Six suction cups on a sheet loader's head sit just beyond the ends of its cross arms. Design the piece that carries one cup holder. Datum: the holder's vertical axis, at the level of the arm's top face.

The arm is a 40 mm square slotted aluminium profile that runs away from the axis. Its metal ends 20 mm from the axis, its plastic cap 16 mm. Its top slot takes M8 slot nuts anywhere along its length, but an angle bracket stands on its top face, beginning 117 mm from the axis.

The holder comes up from below. It has a hexagon shoulder, 27 mm across flats, and above that 24 mm of thread M20 x 1.5, for which a 10 mm lock nut is supplied. The cup pulls down with up to 600 N and may be pushed up when it lands.

180 a year; the head should stay light.

The holder must hang beside the arm, so a flat strip lies on the arm's top and reaches out over its end. It is as wide as the arm, 40 mm, with round ends, and 135 mm long overall, so that it ends 2 mm short of the bracket.

600 N acts 20 mm from the edge of the metal, which makes 12 N m. A 40 x 10 section has 667 mm³, so the stress is 18 MPa, easy for 6061-T6. The same 10 mm gives the holder a tapped M20 x 1.5 hole, and leaves 14 mm of its thread for the 10 mm nut.

Two 9 mm holes, 55 and 95 mm from the cup, take M8 screws into the slot. Two screws stop the plate from swivelling, and it can slide a little outward for adjustment.

It is laser-cut from plate, then drilled and tapped in a jig.

The model, in build123d:

```python
"""Cup plate."""

from build123d import *

def row(pitch, count, middle=0):
    return [middle + (k - (count - 1) / 2) * pitch for k in range(count)]


CLEAR = {4: 4.5, 5: 5.5, 6: 6.6, 8: 9, 10: 11, 12: 13.5, 16: 18}  # ISO 273, medium, except M16, which has 17.5 there
PROFILE = 40
CUP_PLATE_T = 10
CUP_THREAD = 20
CUP_PLATE_HOLES = [(x, 0) for x in row(40, 2, -75)]
HANGING = (Align.CENTER, Align.CENTER, Align.MAX)


def holes(places, d, depth=None):
    """Through holes, or flat-bottomed ones of that depth."""
    with Locations(*places):
        if depth:
            Cylinder(d / 2, depth, align=HANGING, mode=Mode.SUBTRACT)
        else:
            Hole(d / 2)


with BuildPart() as plate:
    with BuildSketch():
        SlotCenterPoint((CUP_PLATE_HOLES[0][0] / 2, 0), (0, 0), PROFILE)
    extrude(amount=CUP_PLATE_T)
    Hole(CUP_THREAD / 2)
    holes(CUP_PLATE_HOLES, CLEAR[8])

result = plate.part
```
